Guests see this panel first: the white cover on the right flank of a hotel robot's base, above the sensor slit. Trolleys hit it, it's wiped daily, and a depot must be able to swap it fast.

Datum: the floor at the robot's centre; x is negative on this side, y points rearward. The cover starts at z = 193, the slit's upper edge. It ends at a seam with the pillar cover, an arc through (y, z) = (−200, 298), (−70, 303) and (80, 348). Three snap studs come out from the chassis at z = 237, y = −150, 40 and 155. They end at x = −253 in 2.9 mm thread-forming screws, 7 mm long. An M4 nut sits behind a face at x = −241, at y = −165, z = 272. A pillar 60 mm wide passes inside, its outer face at x = −256; it leans 8° rearward, and its middle is at y = −70 where z = 193. Nothing may stand beyond x = −300. Annual need: 2,000.

White ABS, coloured through and moulded in a polished cavity, needs no paint and still looks white when scratched. The wall is 3 mm. The flank's inner face lies at x = −261, 5 mm outside the pillar, and the raised panel on it reaches x = −267.

All features draw sideways. The seam edge leans by about 1°, so it leaves the mould cleanly and follows the arc.

Three bosses end at x = −253, where the studs' collars meet them. They are slim, 5.8 mm across at the end, because a thick boss would sink the visible skin behind it. Four gussets each make up for that when the panel is pulled off. The pilot holes run down to the back of the skin, so the plastic is no thicker there than elsewhere.

The one screw in view sits in a round well, whose floor lies on the nut's face. It keeps a knock from springing the studs. A relief in the lower rim lets the pillar through.

The part in CadQuery (millimetres):

```python
"""Right upper cover."""

import math
import cadquery as cq

WALL = 3  # moulded covers
CLEAR = {2: 2.4, 3: 3.4, 4: 4.5, 5: 5.5, 6: 6.6, 8: 9}  # clearance holes
SLIM_BOSS_D, SLIM_PILOT_D, SLIM_DRAFT = 5.8, 2.5, 0.5  # for 2.9 thread-forming screws behind a face that shows: the root wall is 1.8, 0.6 of the skin
RIB_T = 1.3  # at its edge; 1.8 at most at its root
SLIT_HIGH = 193
SEAM_X = 241
FLANK_X = 264
SIDE_X = 267
PILLAR_TOP = 1102
FLANK_RIM = [(-233, SLIT_HIGH, 6), (-229, 254, 90), (-173, 312, 70), (-35, PILLAR_TOP, 78), (141, PILLAR_TOP, 22), (40, 306, 58), (190, 304, 26), (208, SLIT_HIGH, 6)]
FLANK_CROWN = [(-178, 199, 4), (-175, 246, 70), (-140, 300, 90), (-4, 1082, 56), (116, 1082, 12), (10, 272, 80), (170, 270, 18), (194, 199, 4)]
FLANK_SEAM = [(-200, 298), (-70, 303), (80, 348)]  # an arc through these
HAUNCH = [(-112, 201, 4), (-22, 266, 60), (165, 266, 16), (188, 201, 4)]
UPPER_STUDS = [(-150, 237), (40, 237), (155, 237)]
UPPER_SCREW = (-165, 272)
SIDE_WELL_D, SIDE_WELL_WALL = 9, 1.8
STUD_COLLAR = 18
UPRIGHT_X = 236
UPRIGHT_T = 20
UPRIGHT_W = 60
UPRIGHT_LEAN = 8
UPRIGHT_Y = -81
UPRIGHT_FOOT = 112
SHIM_T = 1
FRAME_X = UPRIGHT_X - SHIM_T
BOSS_X = FRAME_X + STUD_COLLAR  # the ends of the white covers' bosses


def tan(degrees):
    return math.tan(math.radians(degrees))


def across(x, y=0, z=0):
    """The plane at x, drawn in y and z."""
    return cq.Workplane("YZ", origin=(x, y, z))


def oblong(w, h, r, u=0, v=0):
    return [(u + a * w / 2, v + b * h / 2, r) for a, b in ((-1, -1), (1, -1), (1, 1), (-1, 1))]


def wedges(corners):
    """For each corner: its point, the ways to its neighbours, half its angle, its radius."""
    points = [cq.Vector(u, v, 0) for u, v, _ in corners]
    for k, p in enumerate(points):
        a = (points[k - 1] - p).normalized()
        b = (points[(k + 1) % len(points)] - p).normalized()
        yield p, a, b, math.acos(a.dot(b)) / 2, corners[k][2]


def outline(corners, x):
    """A closed wire of lines and arcs through corners (y, z, radius) at x."""
    turns = []
    for p, a, b, h, r in wedges(corners):
        arc = (p + a * (r / math.tan(h)), p + (a + b).normalized() * (r / math.sin(h) - r), p + b * (r / math.tan(h)))
        turns.append([cq.Vector(x, q.x, q.y) for q in arc])
    edges = []
    for (start, middle, end), following in zip(turns, turns[1:] + turns[:1]):
        edges.append(cq.Edge.makeThreePointArc(start, middle, end))
        edges.append(cq.Edge.makeLine(end, following[0]))
    return cq.Wire.assembleEdges(edges)


def inset(corners, by):
    """The same outline, moved inward."""
    hand = math.copysign(1, sum(a[0] * b[1] - a[1] * b[0] for a, b in zip(corners, corners[1:] + corners[:1])))
    moved = []
    for p, a, b, half, r in wedges(corners):
        step = by * hand * math.copysign(1, b.cross(a).z)
        q = p + (a + b).normalized() * (step / math.sin(half))
        moved.append((q.x, q.y, max(r - step, 1)))
    return moved


def tapered(corners, x, length, angle):
    """A prism that narrows away from its plane."""
    return cq.Solid.makeLoft([outline(corners, x), outline(inset(corners, length * tan(angle)), x + length)], True)


def pillow(rim, crown, foot, top, start=20):
    """A body from the outline rim at foot to the outline crown at top that rounds over like a quarter ellipse."""
    first, last = math.radians(start), math.radians(85)
    wires = []
    for k in range(6):
        turn = first + (last - first) * k / 5
        rise = (math.sin(turn) - math.sin(first)) / (math.sin(last) - math.sin(first))
        close = (math.cos(first) - math.cos(turn)) / (math.cos(first) - math.cos(last))
        corners = [tuple(p + (q - p) * close for p, q in zip(a, b)) for a, b in zip(rim, crown)]
        wires.append(outline(corners, foot + (top - foot) * rise))
    return cq.Solid.makeLoft(wires)


def rod(x, at, d, length, draft=0):
    """A round boss, pin or hole from a point; with draft it narrows on its way."""
    start, way = cq.Vector(x, *at), cq.Vector(1, 0, 0)
    if draft:
        return cq.Solid.makeCone(d / 2, d / 2 - length * tan(draft), length, start, way)
    return cq.Solid.makeCylinder(d / 2, length, start, way)


def gusset(at, turned):
    """A blade through a boss, which makes two of its four gussets."""
    end, root = (4.4, RIB_T), (17, RIB_T + 0.3)
    if turned:
        end, root = end[::-1], root[::-1]
    return across(BOSS_X + 1, *at).rect(*end).workplane(offset=13).rect(*root).loft(ruled=True)


def upright_y(z):
    """The middle of an upright at a height."""
    return UPRIGHT_Y + (z - UPRIGHT_FOOT) * tan(UPRIGHT_LEAN)


def flank(wall):
    """Pillar cover and upper side cover as one body; with a wall, the room inside."""
    body = pillow(inset(FLANK_RIM, wall), inset(FLANK_CROWN, wall * 0.6), SEAM_X - wall / 6, FLANK_X - wall)
    return cq.Workplane(obj=body).union(tapered(inset(HAUNCH, wall / 6), FLANK_X - wall, SIDE_X - FLANK_X, 78))


def above_seam():
    """What lies above the seam between pillar cover and side cover."""
    wires = []
    for x, gap in ((SEAM_X - 2, 0.2), (SIDE_X + 2, 0.7)):
        start, middle, end = [(y, z - gap) for y, z in FLANK_SEAM]
        wires.append(
            across(x)
            .moveTo(*start)
            .threePointArc(middle, end)
            .lineTo(300, end[1])
            .lineTo(300, 1200)
            .lineTo(-300, 1200)
            .lineTo(-300, start[1])
            .close()
            .val()
        )
    return cq.Solid.makeLoft(wires, True)


def upright_notch(z):
    """Where an upright passes a cover's rim at the slit"""
    return tapered(oblong(UPRIGHT_W + 6, 20, 1, upright_y(z), z), SEAM_X - 0.5, UPRIGHT_X + UPRIGHT_T + 1 - SEAM_X, 3)


def pilot_depth(at):
    """A pilot goes down to the back of the wall, so that the skin under it is no thicker than elsewhere."""
    face = SIDE_X if at[0] > HAUNCH[1][0] else FLANK_X
    return face - WALL - BOSS_X


def make_left_upper_cover():
    # the well of the screw in view: its bore and the screw's hole
    skin = (
        flank(0)
        .cut(above_seam())
        .cut(rod(SEAM_X + WALL, UPPER_SCREW, SIDE_WELL_D, 30, -2))
        .cut(rod(SEAM_X, UPPER_SCREW, CLEAR[5], WALL))
    )

    # the room that the core leaves, around the well and the bosses
    room = (
        flank(WALL)
        .union(upright_notch(SLIT_HIGH))
        .cut(rod(SEAM_X, UPPER_SCREW, SIDE_WELL_D + 2 * SIDE_WELL_WALL - 2 * WALL * tan(2), 30, -2))
    )
    for at in UPPER_STUDS:
        room = (
            room.cut(rod(BOSS_X, at, SLIM_BOSS_D, 14, -SLIM_DRAFT))
            .cut(gusset(at, False))
            .cut(gusset(at, True))
            .union(rod(BOSS_X, at, SLIM_PILOT_D, pilot_depth(at), SLIM_DRAFT))
        )

    return skin.cut(room)


result = make_left_upper_cover().mirror("YZ")
```
